- Where a robot's hollow elbow joint ends, this piece holds a hose tube still while the forearm turns ±190° round it, and lets two wire bundles out.
- Datum: floor of the cover's recess, rearward positive. The recess is 108 mm across and 2 mm deep, with three M4 threads on a 97 mm circle at 45°, 165° and 285°.
- Hose tube: acetal, 48 mm outside and 45 mm inside, ending at +14. It must neither turn nor creep out. A torch hose slides through it.
- A turning liner, 62 mm bore and 65 mm outside, ends 0.5 mm in front of the datum.
- Bundles: 6 mm across, lying between tube and liner, leaving at 90° and 120° to clips behind. Their plugs are already fitted.
- Keep spatter out of the gap between tube and liner.
- 1,500 a year; dry, up to 70 °C.

Wires and a hose rub on this piece all its life, so it is acetal, which is smooth and doesn't cut insulation. It also grows with the tube, being the same plastic. It is turned from tube, then drilled and slotted.

The hub grips the hose tube over 11 mm, in a bore of 47.92 mm for a 48 mm tube. A step down to 45 mm stops the tube's end and leaves no edge for the hose to catch. The mouth behind opens out to 49 mm.

A 6 mm flange, 107.4 mm across, drops into the recess and covers the gap round the tube, except at the slots. It needs its play when warm: from 20 to 70 °C the flange grows by 0.59 mm and the aluminium recess by 0.12 mm, which leaves 0.13 mm. At 107.7 mm it would bind by 0.17 mm. Its front is bored to 65 mm for 3 mm, which gives the bundles room to turn outward. They leave through two slots 8 mm wide that run from the hub right out through the rim. Open slots matter because the plugs are already on: the wires slip in through the rim. Left open they would let spatter in, by 1 mm on both sides of each bundle and all the way from there to the rim. So each is closed by a silicone plug 8.5 mm wide and 28 mm long, round at the hub's end, with a 6 mm hole centred 4 mm from that end and slit open to go round the bundle, pressed in flush with the flange's rear. It is 3 mm thick over the 65 mm bore and 5 mm beyond it, so that at the rim it reaches 1 mm down into the recess and leaves no way in underneath. The wires rub on the slots' edges at every turn, and square ones would chafe them, so these are rounded to 0.5 mm on the flange's rear and inside the 65 mm bore. The hub's wall is only 1.5 mm, and its grip alone isn't enough. The 0.08 mm squeeze presses with about 0.15 MPa, which holds some 50 N when new at a friction of 0.2; acetal loses most of that at 70 °C, and the sliding hose drags on the tube. So three M3 x 4 screws lock it, at 0°, 240° and 300°, 10 mm behind the datum, in threads tapped through hub and tube together once the tube is pressed in. With 1.5 mm of washers under each head, they end 0.5 mm short of the hose. Each has 0.75 mm of full thread in the tube, so at 20 MPa, about half of acetal's yield stress at 70 °C, the three hold 3 x 3 x 0.75 x 20 = 135 N. The tube's designer is asked to show the same three M3 threads, 4 mm from its rear end.

The model, in CadQuery:

```python
"""Cable guide. z runs rearward along the joint's axis; the datum, the floor of the cover's recess, is at z = -72."""

import cadquery as cq

LEAD_IN = 0.5
CLEAR = {4: 4.5}

DRUM_REAR = -78
J4_PASSAGE = 65
HOSE_TUBE, HOSE_BORE = 48, 45
J4_COVER_FACE = DRUM_REAR + 8
GUIDE_SEAT, GUIDE_FLANGE = J4_COVER_FACE - 2, 108
GUIDE_HUB, GUIDE_SHOULDER, GUIDE_END = 51, GUIDE_SEAT + 6, GUIDE_SEAT + 18
GUIDE_SLOTS = {"power": 120, "coder": 90}  # a silicone plug closes each of them round its bundle
GUIDE_PLAY = 0.6  # off the flange's diameter; warm acetal grows more than the aluminium recess
TUBE_SCREWS = (0, 240, 300)  # clear of the bundles; they lock the hose tube, and their threads are tapped through it and the hub together
TUBE_END = GUIDE_END - 4

EDGE_ROUND, HAIR = 0.5, 0.005  # the wires rub on the slots' edges
# The flange's rear and the floor of its front bore: level, the way it looks, and the two diameters between which the slots' edges are rounded
SLOT_FACES = [(GUIDE_SHOULDER, 1, (GUIDE_HUB + 0.1, 2 * GUIDE_FLANGE)), (GUIDE_SEAT + 3, -1, (HOSE_TUBE, J4_PASSAGE - 0.1))]

SLOT_INNER, SLOT_OUTER = GUIDE_HUB / 2 + 4.1, GUIDE_FLANGE / 2 + 1  # centres of the slots' round ends


def slot(d, start, end):
    """A slot cutter lying along +x."""
    return (
        cq.Workplane("XY", origin=((SLOT_INNER + SLOT_OUTER) / 2, 0, start))
        .slot2D(SLOT_OUTER - SLOT_INNER + d, d)
        .extrude(end - start)
    )


def edge_round(angle, face, way, ring):
    """A cutter that rounds a slot's edges on one face. It stands a hair off the slot's walls and the face, so that it cuts nothing else."""
    rim = face + way * HAIR
    low, high = sorted((rim, rim + way))
    band = (
        cq.Workplane("XY", origin=(0, 0, GUIDE_SEAT))
        .circle(ring[1] / 2)
        .circle(ring[0] / 2)
        .extrude(GUIDE_END - GUIDE_SEAT)
    )
    return (
        slot(8 - 2 * HAIR, GUIDE_SEAT, GUIDE_SHOULDER + 0.3)
        .union(slot(8 + 4 * EDGE_ROUND, low, high))
        .edges(cq.selectors.BoxSelector(
            (SLOT_INNER - 10, -4.5, rim - 0.1), (SLOT_OUTER + 10, 4.5, rim + 0.1), boundingbox=True))
        .fillet(EDGE_ROUND + HAIR)
        .rotate((0, 0, 0), (0, 0, 1), angle)
        .intersect(band)
    )


flange, hub = (GUIDE_FLANGE - GUIDE_PLAY) / 2, GUIDE_HUB / 2
bore, seat, passage = HOSE_BORE / 2, (HOSE_TUBE - 0.08) / 2, J4_PASSAGE / 2
small = 1 / 3  # chamfer on the narrow lands

piece = (
    cq.Workplane("XZ")
    .polyline([
        (flange - LEAD_IN, GUIDE_SEAT),
        (flange, GUIDE_SEAT + LEAD_IN),
        (flange, GUIDE_SHOULDER - LEAD_IN),
        (flange - LEAD_IN, GUIDE_SHOULDER),
        (hub, GUIDE_SHOULDER),
        (hub, GUIDE_END - small),
        (hub - small, GUIDE_END),
        (bore + 2, GUIDE_END),
        (bore, GUIDE_END - 3),
        (bore, TUBE_END + small),
        (bore + small, TUBE_END),
        (seat, TUBE_END),
        (seat, GUIDE_SEAT + 3 + LEAD_IN),
        (seat + LEAD_IN, GUIDE_SEAT + 3),
        (passage, GUIDE_SEAT + 3),
        (passage, GUIDE_SEAT + LEAD_IN),
        (passage + LEAD_IN, GUIDE_SEAT),
    ])
    .close()
    .revolve(360, (0, 0, 0), (0, 1, 0))
)

screw_holes = (
    cq.Workplane("XY", origin=(0, 0, GUIDE_SEAT))
    .polarArray(97 / 2, 45, 360, 3)
    .circle(CLEAR[4] / 2)
    .extrude(GUIDE_SHOULDER - GUIDE_SEAT)
)
piece = piece.cut(screw_holes)

for angle in GUIDE_SLOTS.values():
    piece = piece.cut(slot(8, GUIDE_SEAT, GUIDE_SHOULDER + 0.3).rotate((0, 0, 0), (0, 0, 1), angle))

for angle in GUIDE_SLOTS.values():
    for face in SLOT_FACES:
        piece = piece.cut(edge_round(angle, *face))

thread = (
    cq.Workplane("YZ", origin=(HOSE_BORE / 2, 0, GUIDE_SEAT + 10))
    .circle(3 / 2)
    .extrude(GUIDE_HUB / 2 + 1 - HOSE_BORE / 2)
)
for angle in TUBE_SCREWS:
    piece = piece.cut(thread.rotate((0, 0, 0), (0, 0, 1), angle))

result = piece
```
